Once a turn, this target passes an inductive switch to mark the zero of a slow welding positioner. It stands on the back of a turning faceplate, 290 mm from the axis, where there is an M8 thread 15 mm deep. The switch's sensing face is 18 mm across and lies 57 mm from the faceplate's back; the gap to the target should be 4 mm, of a sensing range of 8. Under load the faceplate may come about 0.5 mm nearer. Speed is at most 2 r/min, with spatter about. Nothing may stand out beyond the target's face, and 80 are needed yearly.

With 57 mm to bridge and a 4 mm gap to keep, the dog is 53 mm long. Its 30 mm diameter is well over the switch's 18, so the target covers the whole sensing face as it passes. The 0.5 mm of movement leaves 3.5 mm of gap.

A single M8 screw along the axis holds it. A round dog works at any angle, so it needs no second screw or pin. The screw's head sinks into a counterbore 15 mm wide and 9 deep, which puts it 1 mm below the face, at a gap of 5 mm and still within the sensing range. The rest of the bore is 9 mm. S235 is magnetic, as the switch prefers, and turns easily from bar: drilled, counterbored and parted off, then tumbled and zinc-plated.

The model, in CadQuery:

```python
"""Switch dog."""

import cadquery as cq

CLEAR = {6: 7, 8: 9, 10: 11, 12: 13.5, 16: 18, 20: 22}
COUNTERBORE = {8: (15, 9), 10: (18, 20), 16: (26, 17)}  # diameter and depth for ISO 4762 heads
WALL_T = 10
SEAT_RECESS = 2
SEAT_U = WALL_T + SEAT_RECESS
CARRIER_FRONT = -69
OUTPUT_U = SEAT_U + CARRIER_FRONT
INSULATION_T = 3
OUTPUT_ADAPTER_T = 32
FACE_BACK_U = OUTPUT_U - OUTPUT_ADAPTER_T - INSULATION_T
SWITCH_GAP = 4
GUARD_L = 35
SWITCH_U = -GUARD_L  # the switch's face, flush with the end of the guard round it; the switch's own thread sets the gap, and its lock nut holds it
DOG_D = 30
DOG_L = SWITCH_U - SWITCH_GAP - FACE_BACK_U

result = (
    cq.Workplane("XY")
    .circle(DOG_D / 2)
    .extrude(DOG_L)
    .faces(">Z")
    .edges()
    .chamfer(1)
    .faces(">Z")
    .workplane(origin=(0, 0, DOG_L))
    .cboreHole(CLEAR[8], *COUNTERBORE[8])
)
```
